Specify the core and carrier of a power-factor choke, two to a rectifier and 200,000 a year. It should give about 220 µH with 29 turns of 1.3 mm enamelled wire in one layer, at currents up to 12.5 A from the mains (17.7 A at the crest) and some 100 kHz. The wire's ends go into the board 24 mm apart, on a line through the choke's centre; the next choke stands 35 mm away, an insulated roof 33 mm above the board, and cooling air passes round it.

At the crest the core sees 29 x 17.7 ampere-turns, which calls for a powder that holds up under bias. I choose high-bias sendust of permeability 75, bought as a coated ring.

A ring of 31 x 15 x 24 has 192 mm² of section and an effective path of about 69 mm. That gives 4π x 10⁻⁷ x 75 x 29² x 192 x 10⁻⁶ / 0.069 = 221 µH. By estimate some 120 µH remain at the crest, which is to be tested.

The bore sets the turns. Spread over 320 degrees, they lie 1.37 apart at the bore, just enough for 1.3 wire.

The ring lies flat, so that wound it is 33.8 across and clears its neighbour by 1.2. An insulating carrier 1.5 thick keeps it off the board, with a 2.6 hole for each wire end. A post holds the ring 2.8 above the carrier, room for the turns and the wire that runs out under them. It can't carry the ring alone: it is 2.4 thick and stands 11.5 off the centre, so that the wound ring's 115 g or so would bend it to nearly 10 MPa at rest and 100 MPa at a shock of 10 g, and the wire's ends would have to take the load when it broke. So the turns are set in a wet bed of neutral-cure silicone, which fills the 1.4 gap over the carrier under some 60% of the ring; a channel 13 wide parts it, for the wire's ends. A shock of 10 g from the side puts about 0.15 MPa on the bed, and such silicone holds 1 MPa or more. Silicone also bonds the carrier to the board.

The part in CadQuery (millimetres):

```python
"""Boost choke."""

from math import cos, radians, sin
import cadquery as cq

CARRIER_T = 1.5
RING_R = 1.2
BED_T, BED_CHANNEL = 1.4, 13
PINS = [(12, 0), (-12, 0)]

outer, inner, height, wire, angle = 31, 15, 24, 1.3, 320

# The middle of the choke's ring, which lies over its leads
ring_z = CARRIER_T + 2 * wire + height / 2 + 0.2
middle = (outer + inner) / 4

# A coated ring core
core = (
    cq.Workplane("XY", origin=(0, 0, ring_z - height / 2))
    .circle(outer / 2)
    .circle(inner / 2)
    .extrude(height)
    .edges("%CIRCLE")
    .fillet(RING_R)
)

# Its insulating carrier, with holes for the leads
carrier = (
    cq.Workplane("XY")
    .circle(outer / 2 + wire)
    .pushPoints(PINS)
    .circle(wire)
    .extrude(CARRIER_T)
)

# The post stands at the edge of the winding's gap, on the first pin's side
post_angle = radians(180 + angle / 2)
post = (
    cq.Workplane("XY")
    .center(middle * cos(post_angle), middle * sin(post_angle))
    .circle(1.2)
    .extrude(ring_z)
)

# A bed of silicone carries the turns; its channel leaves room for the wire's ends
bed = (
    cq.Workplane("XY", origin=(0, 0, CARRIER_T))
    .circle(outer / 2)
    .circle(inner / 2)
    .extrude(BED_T)
    .cut(cq.Workplane("XY").rect(2 * outer, BED_CHANNEL).extrude(height))
)

result = carrier.union(bed).union(post).union(core)
```
